- Carries the tilting drive of a drawing toy. Datum: robot's centre at table level, front at −y, z up. 60,000 a year.
- Below: four posts end at z 24, at (±43, −18) and (±7, 31), for 2.9 mm screws. Between them lies a battery cell, up to z 22.6, that no screw may reach.
- Cradle: hinges on a 3 mm pin along x at y 41.3, z 41.2; outer faces of its lugs at x ±20.7. Its nose, 10.3 wide, at y −20, z 38 to 40, rises by up to 2.2 mm and needs a guide on its +x side. Two arm motors hang from the cradle at (±26.5, 17), 28 mm across, down to z 19; the deck must pass between them.
- A spring at y 27, z 43.5 pulls the cradle toward +x with 3.9 N and needs an anchor at x 0.
- Lift motor: face at y −25, shaft at x 0, z 31.5, pointing rearward; 2.9 mm screws, 6.5 long, at x 8, z 14 and 49. Its cam reaches 9.7 mm from the shaft toward −x and, as it turns, at most 4.1 toward +x; a finger on it, 13 long toward −x, needs a stop 20° below level.
- Circuit board: underside z 56, 2.2 mm screws at (±30, −31) and (±23.5, −11.5).
- A child's sideways pull puts up to 220 N on the guide.

Hinge, guide and cam must keep their places to each other, so one ABS moulding holds all three. It is a 2 mm deck at z 24, stiffened by ribs 5 to 8 mm high, with a window for the cam; beside it the deck stops the cam's finger.

The lift motor's screws lie above and below the deck, so its post runs through it. The post is 7.2 mm deep with blind holes of 6.2; a screw tip cannot come out toward the cell. The same post's flank guides the nose. With the nose raised, the load comes at z 41.2. Alone, the post would see 220 x 15.2 / (7.2 x 5² / 6) = 111 MPa at the deck, past yield for ABS. A wall 28 mm wide and 2 thick therefore crosses its foot. Up to z 33 the rib along the front edge widens it. It is weakest just above that, where the hole for the motor's boss leaves 15.7 mm of it on the post's side: 220 x 8.2 / (2 x 15.7² / 6) = 22 MPa.

Alone, the deck beside that wall would be too weak. The front posts, 86 mm apart, answer the guide's load with 220 x 16.2 / 86 = 41 N each; at x −12, 31 mm from a post, the deck and its 5 mm rib have a section modulus of 19 mm³ and would see 41 x 31 / 19 = 67 MPa. A rib 2 mm thick and 7 high therefore runs along the front edge, y −25 to −23, from x −33 to 33; that brings the stress there to 25 MPa. At x −8, where the cam's window narrows the deck and the section modulus is 46 mm³, it is 41 x 35 / 46 = 31 MPa.

Cheeks 3.6 mm thick grip the hinge pin in slightly tight holes, so the cradle turns on it. Alone, they too would be weak: the child pulls at the pen, up to 160 mm ahead of the centre, so the hinge takes 220 x 140 / 201 = 153 N the other way, at z 38. Even shared by both cheeks, that would give 153 / 2 x 12 / (6.2 x 4² / 6) = 56 MPa at the deck. A wall 2 mm thick, y 42.2 to 44.2, therefore joins the two cheeks from z 24 to 36; it takes that bending at 153 / 2 x 12 / (2 x 12² / 6) = 19 MPa. It hardly relieves the deck's two necks at x ±17, where 4 mm of deck and a 1.2 mm rib, with a section modulus of 6.6 mm³, would carry each cheek: the load acts 7.2 mm behind them and would bend them sideways with 153 / 2 x 7.2 / 6.6 = 83 MPa. So from x 11 to 20, on both sides, that rib fills the neck's whole width, y 31.5 to 35.5, up to z 34; that leaves 153 / 2 x 7.8 / (10 x 4² / 6) = 22 MPa. The filling runs past x 17 because the deck is just as narrow right beyond it. Between wall and deck, 6.4 mm remain for the charging port's wires and their plug, 5.8 mm thick. The board stands on four tall posts, cored from below against sink marks. A beaked peg holds the spring's hook. The mould draws vertically, with one slide for the motor's seat and two pins for the hinge.

CAD program (CadQuery, mm):

```python
"""Frame."""

import math
import cadquery as cq

WALL = 2
DRAFT = 0.7  # on walls that look upright
GAP = 0.15  # between a cheek and the cradle's lug
PILOT_S = 1.75
BOSS_S = 4.4
PILOT_L = 2.3
CLEAR_L = 3.2
CRADLE_Z = 38
PIN_D = 3
HINGE_Y, HINGE_Z, LUG_X, LUG_T, CHEEK_T = 41.3, 41.2, 17.2, 3.5, 3.6
PEG_S, BEAK, BEAK_T = 2.4, 0.8, 1.1  # pegs for the hooks of springs
PULL_Y = 27
PULL_Z = 43.5
LIFT_Y = -25
CAM_R = 6.5
DECK_Z, MOTOR_WALL_T, MOTOR_POST, MOTOR_GRIP = 24, 4, 7.2, 6.2  # the lift motor's screws end in blind holes
FRAME_SCREWS = [(side * x, y) for x, y in ((43, -18), (7, 31)) for side in (1, -1)]
MAIN_Z = 56
MAIN_SCREWS = [(side * x, y) for x, y in ((30, -31), (23.5, -11.5)) for side in (1, -1)]
MOTOR_OFFSET = 8  # shaft axis from the can's centre
MOTOR_EAR_PITCH = 35  # between the two screw holes
MOTOR_BOSS = 9  # diameter of the shaft's boss
XY = cq.Plane.named("XY")
YZ = cq.Plane.named("YZ")
LIFT = cq.Plane(origin=(0, LIFT_Y, CRADLE_Z - CAM_R), xDir=(0, 0, -1), normal=(0, 1, 0))  # the lift motor's face


def lean(height, draft=DRAFT):
    return abs(height) * math.tan(math.radians(draft))


def post(at, root, tip, d, draft=DRAFT, plane=XY):
    """A drafted boss or core pin along the plane's normal; d is its diameter at the tip."""
    foot = plane.toWorldCoords((at[0], at[1], root))
    way = plane.zDir * math.copysign(1, tip - root)
    if not draft:
        return cq.Workplane(obj=cq.Solid.makeCylinder(d / 2, abs(tip - root), foot, way))
    return cq.Workplane(obj=cq.Solid.makeCone(d / 2 + lean(tip - root, draft), d / 2, abs(tip - root), foot, way))


def bore(at, mouth, end, d, lead=0.3, plane=XY):
    """A straight hole along the plane's normal with a lead-in at its mouth."""
    return post(at, mouth, end, d, 0, plane).union(post(at, mouth, mouth + math.copysign(lead, end - mouth), d, 45, plane))


def pilot(at, mouth, end, d, plane=XY):
    """A drafted hole for a thread-forming screw, with a lead-in; d is its diameter half way down."""
    half = lean(end - mouth, 0.6)
    lead = post(at, mouth, mouth + math.copysign(0.3, end - mouth), d + half - 0.1, 45, plane)
    return post(at, mouth, end, d - half, 0.6, plane).union(lead)


def rib(x, y, root, tip, draft=DRAFT):
    """A drafted rib or block along z; x and y are its spans at the tip."""
    (x0, x1), (y0, y1) = sorted(x), sorted(y)
    more = 2 * lean(tip - root, draft)
    return (
        cq.Workplane("XY", origin=((x0 + x1) / 2, (y0 + y1) / 2, root))
        .rect(x1 - x0 + more, y1 - y0 + more)
        .workplane(offset=tip - root)
        .rect(x1 - x0, y1 - y0)
        .loft(ruled=True)
    )


def both(solid):
    return solid.mirror("YZ", union=True)


def whole(half):
    """A symmetric outline from its points on the +x side."""
    return [*half, *((-x, y) for x, y in reversed(half))]


def hollow(at, foot, top):
    """Cores a tall screw post from below."""
    return post(at, foot, top - 10.5, 2.3, 0.55)


LIFT_EARS = [(side * MOTOR_EAR_PITCH / 2, -MOTOR_OFFSET) for side in (1, -1)]  # on the lift motor's face
CHEEK_X = LUG_X + LUG_T + GAP  # level with the cradle's plate

top, axis, inner = DECK_Z + WALL, LIFT.origin.z, CHEEK_X
outline = whole([(26.5, LIFT_Y), (26.5, -34.5), (33.5, -34.5), (33.5, LIFT_Y), (47, -22), (47, -14), (33.5, -7), (33.5, 0), (11, 0), (11, 27), (17, 31.5), (25, 33.5),
                 (25, HINGE_Y + 3.4), (17, HINGE_Y + 3.4), (17, 35.5)])
frame = (
    cq.Workplane("XY", origin=(0, 0, DECK_Z))
    .polyline(outline).close()
    .moveTo(-2.75, LIFT_Y + 10.1).rect(14.5, 13)  # room for the cam
    .pushPoints(FRAME_SCREWS).circle(CLEAR_L / 2)
    .extrude(WALL)
)

ear, back = MOTOR_EAR_PITCH / 2 + 3.2, LIFT_Y + MOTOR_POST
for way in (1, -1):  # the lift motor's post; its flank guides the cradle's nose
    frame = frame.union(rib((MOTOR_OFFSET - 2.5, MOTOR_OFFSET + 2.5), (LIFT_Y - 1, back), DECK_Z, axis + way * ear))
frame = (
    frame
    .union(rib((-8, 20), (LIFT_Y - 1, LIFT_Y + WALL), top, axis + 6.5))
    .union(rib((-33, 33), (LIFT_Y + lean(7), LIFT_Y + WALL), top, top + 7))  # carries the guide's load along the front edge
    .cut(cq.Workplane("XY", origin=(6, LIFT_Y - 2.5, axis)).box(32, 5, 100))
)

# a peg for a hook that lies at z = PULL_Z, with a beak over it toward +x
under = PULL_Z + 0.4
beak = cq.Workplane("XY", origin=(0, PULL_Y - 0.7, under)).box(PEG_S / 2 + BEAK, 1.4, BEAK_T, centered=False)
frame = (
    frame
    .union(rib((-5, PEG_S / 2), (PULL_Y - PEG_S / 2, PULL_Y + PEG_S / 2), top, PULL_Z - 2.4))
    .union(post((0, PULL_Y), PULL_Z - 2.4, under + BEAK_T, PEG_S - 0.1, 1))
    .union(beak)
)

for at in MAIN_SCREWS:
    frame = frame.union(post(at, top, MAIN_Z, BOSS_S + 0.4))

frame = (
    frame
    .union(both(rib((inner + lean(HINGE_Z + 3 - CRADLE_Z), inner + CHEEK_T), (HINGE_Y - 2.9, HINGE_Y + 2.9), top, HINGE_Z + 3)))
    .union(both(rib((inner + 1.2, inner + 2.6), (34, HINGE_Y), top, top + 7)))
    .union(both(rib((9.3, 10.7), (-3, 26), top, top + 6)))  # flanges of the spine
    .union(rib((-33, 33), (-3.8, -2.4), top, top + 5))
    .union(rib((-inner - 2, inner + 2), (34.1, 35.3), top, top + 6))
    .union(both(rib((11, 20), (31.5, 35.5), DECK_Z, top + 8)))  # fills the deck's necks, which carry the cheeks
    .union(rib((-inner - 2, inner + 2), (HINGE_Y + 0.9, HINGE_Y + 2.9), DECK_Z, top + 10))  # joins the cheeks, under the cradle's lugs
)

# the lift motor's holes
frame = frame.cut(post((0, 0), -1, MOTOR_WALL_T + 1, MOTOR_BOSS + 0.1, 0, LIFT))
for at in LIFT_EARS:
    frame = frame.cut(pilot(at, 0, MOTOR_GRIP, PILOT_L, LIFT))

# the way by which the mould's core reaches the underside of the beak
frame = frame.cut(rib((PEG_S / 2 - 0.1, PEG_S / 2 + BEAK + 0.4), (PULL_Y - 1.6, PULL_Y + 1.6), DECK_Z, under))

for at in MAIN_SCREWS:
    frame = frame.cut(pilot(at, MAIN_Z, MAIN_Z - 9, PILOT_S)).cut(hollow(at, DECK_Z, MAIN_Z))

frame = frame.cut(both(bore((HINGE_Y, HINGE_Z), CHEEK_X + CHEEK_T + 0.1, CHEEK_X - 0.5, PIN_D - 0.06, plane=YZ)))

result = frame
```
